Each finger of a soft robot hand is an air muscle that plugs into an arm of the frame. Design that arm. Radii count from the hand's axis, heights from its flange.

- Inner end: a pocket 16.1 mm wide, with its floor at 35 mm height and its end at radius 12.95 mm. Two M3 screws come up at radius 19 mm, 5 mm either side of the centre line, and reach in 7.5 mm. Air at 5 bar rises between them through a 2.5 mm hole.
- Finger: its axis leans out by 5° through radius 53, height 70 mm. Its hexagon, 12.7 mm across flats, seats 21.5 mm back from that point. Beyond it stands a 7.96 x 10.5 mm pilot, with an air port 3.8 mm from the seat, facing inward. An O-ring of 1 mm cord seals the pilot above the port, in a groove 6.4 mm in diameter, 0.9 to 2.2 mm from the seat. An M4 x 8 screw with a 1 mm seal holds it from behind. The finger must not turn.
- The palm is screwed on with M3 at radius 28 mm, 8.5 mm to one side; its print scatters slightly.
- The arm enters through a 68 mm collar.
- A fingertip pushes outward with 10 N at 201 mm height.
- 800 a year.

The finger's seat, its screw and the air all have to meet in one rigid piece, so I mill it from 6061, drill it and anodise it. It is 16 mm thick and 43 mm long, short enough to pass the collar.

An 8 mm bore follows the 5° lean. Above it, three flats of a hexagon, 12.8 mm across, stop the finger turning. The seat is open outward, and its two inner corners are relieved for the cutter. Behind, a spot face gives the screw's seal a square bed.

A 4.2 mm gallery runs from the inner end into the bore at the finger's port; its M5 mouth takes a plug. A 2.5 mm riser feeds it. Round the riser's foot, a recess 0.75 mm deep squeezes a 1 mm O-ring by 25%.

The lower edges have a 0.5 mm chamfer to find the pocket. An ear carries the palm's screw in a 3.8 mm hole, wide enough for the print's scatter.

CAD program (build123d, mm):

```python
"""Carrier arm. Its gallery meets the finger's air port, and its hexagon seat keeps the finger from turning"""

import math
from build123d import *

ROOT_R, ROOT_Z, SPLAY = 53, 70, 5  # a point on the finger's axis, and how far it leans out
UP, DOWN = (Align.CENTER, Align.CENTER, Align.MIN), (Align.CENTER, Align.CENTER, Align.MAX)
CLEAR = {2.5: 2.7, 3: 3.4, 4: 4.5, 6: 6.6}
PITCH = {3: 0.5, 4: 0.7, 5: 0.8}
AIR_D = 4.2
RISER_D = 2.5
BLANK_THREAD = 4.2
BOLT_R = 19
BOLT_Y = 5
ARM_Z, ARM_T, ARM_IN, ARM_W, ARM_END_R, ARM_END_D, ARM_CORNER, ARM_LEAD = 35, 16, 13, 16, 49.9, 13, 3.5, 0.5
ARM_THREAD, ARM_DRILL, GALLERY_Z, GALLERY_L = 9, 11, 44, 35.5
EAR = (28, -8.5)
EAR_D = 7
EAR_HOLE = 3.8
SEAT_PLAY, SEAT_RELIEF_D, SEAT_LEAD, SPOT_D, FINGER_GRIP = 0.1, 3.6, (0.4, 0.7), 8, 2.5
PORT_RING_SEAT_D = 5.1
PORT_RING_DEEP = 0.75
MUSCLE_START = -14.5
HEX_AF = 12.7
HEX_L = 7
PIN_D = 8
PIN_L = 10.5
PIN_ROOM = 0.3
SEAT_S = MUSCLE_START - HEX_L
SCREW_S = SEAT_S - PIN_L - FINGER_GRIP
FINGER = Pos(ROOT_R, 0, ROOT_Z) * Rot(0, SPLAY, 0)
GALLERY = Pos(ARM_IN, 0, GALLERY_Z) * Rot(0, -90, 0)  # its z points out of the carrier arm's inner end


def polar(r, angle):
    return r * math.cos(math.radians(angle)), r * math.sin(math.radians(angle))


def arm_outline():
    with BuildSketch() as plan:
        Polygon((ARM_IN, -ARM_W / 2), (EAR[0] + 1, -ARM_W / 2), (EAR[0] + 10, -ARM_END_D / 2), (ARM_END_R, -ARM_END_D / 2),
                (ARM_END_R, ARM_END_D / 2), (EAR[0] + 10, ARM_END_D / 2), (EAR[0] + 1, ARM_W / 2), (ARM_IN, ARM_W / 2), align=None)
        with Locations((ARM_END_R, 0)):
            Circle(ARM_END_D / 2)
        with Locations(EAR):
            Circle(EAR_D / 2)
        fillet(plan.vertices().filter_by(lambda v: abs((Vector(v) - Vector(EAR)).length - EAR_D / 2) < 0.01 and v.Y > EAR[1] + 0.1), ARM_CORNER)
        fillet(plan.vertices().group_by(Axis.X)[0], ARM_CORNER)
    return plan.sketch


def seat_outline():
    """Three flats for the finger's hexagon, relieved in their two corners."""
    with BuildSketch() as seat:
        RegularPolygon((HEX_AF + SEAT_PLAY) / 2, 6, major_radius=False, rotation=30)
        with Locations((HEX_AF / 2, 0)):
            Rectangle(HEX_AF, HEX_AF + 4)
        with Locations(*[polar((HEX_AF + SEAT_PLAY) / math.sqrt(3) - SEAT_RELIEF_D / 2 + 0.05, a) for a in (150, 210)]):
            Circle(SEAT_RELIEF_D / 2)
    return seat.sketch


with BuildPart() as arm:
    extrude(Pos(0, 0, ARM_Z) * arm_outline(), ARM_T, dir=(0, 0, 1))
    chamfer(arm.faces().sort_by(Axis.Z)[0].edges(), ARM_LEAD)
    extrude(FINGER * Pos(0, 0, SEAT_S) * seat_outline(), 5, mode=Mode.SUBTRACT)
    with Locations(FINGER * Pos(0, 0, SEAT_S)):
        Cylinder(PIN_D / 2, PIN_L + PIN_ROOM, align=DOWN, mode=Mode.SUBTRACT)
        Cone(PIN_D / 2, PIN_D / 2 + SEAT_LEAD[0], SEAT_LEAD[1], align=DOWN, mode=Mode.SUBTRACT)
    with Locations(FINGER * Pos(0, 0, SCREW_S)):
        Cylinder(CLEAR[4] / 2, 10, mode=Mode.SUBTRACT)
        Cylinder(SPOT_D / 2, 5, align=DOWN, mode=Mode.SUBTRACT)
    with Locations(GALLERY):  # M5
        Cylinder(AIR_D / 2, GALLERY_L, align=DOWN, mode=Mode.SUBTRACT)
        Cylinder(2.5, BLANK_THREAD, align=DOWN, mode=Mode.SUBTRACT)
    with Locations((BOLT_R, 0, ARM_Z)):
        Cylinder(RISER_D / 2, GALLERY_Z - ARM_Z, align=UP, mode=Mode.SUBTRACT)
        Cylinder(PORT_RING_SEAT_D / 2, PORT_RING_DEEP, align=UP, mode=Mode.SUBTRACT)
    with Locations((BOLT_R, BOLT_Y, ARM_Z), (BOLT_R, -BOLT_Y, ARM_Z)):  # M3
        Cylinder(1.5, ARM_THREAD, align=UP, mode=Mode.SUBTRACT)
        Cylinder((3 - PITCH[3]) / 2, ARM_DRILL, align=UP, mode=Mode.SUBTRACT)
    with Locations((*EAR, ARM_Z)):
        Cylinder(EAR_HOLE / 2, ARM_T, align=UP, mode=Mode.SUBTRACT)

result = arm.part
```
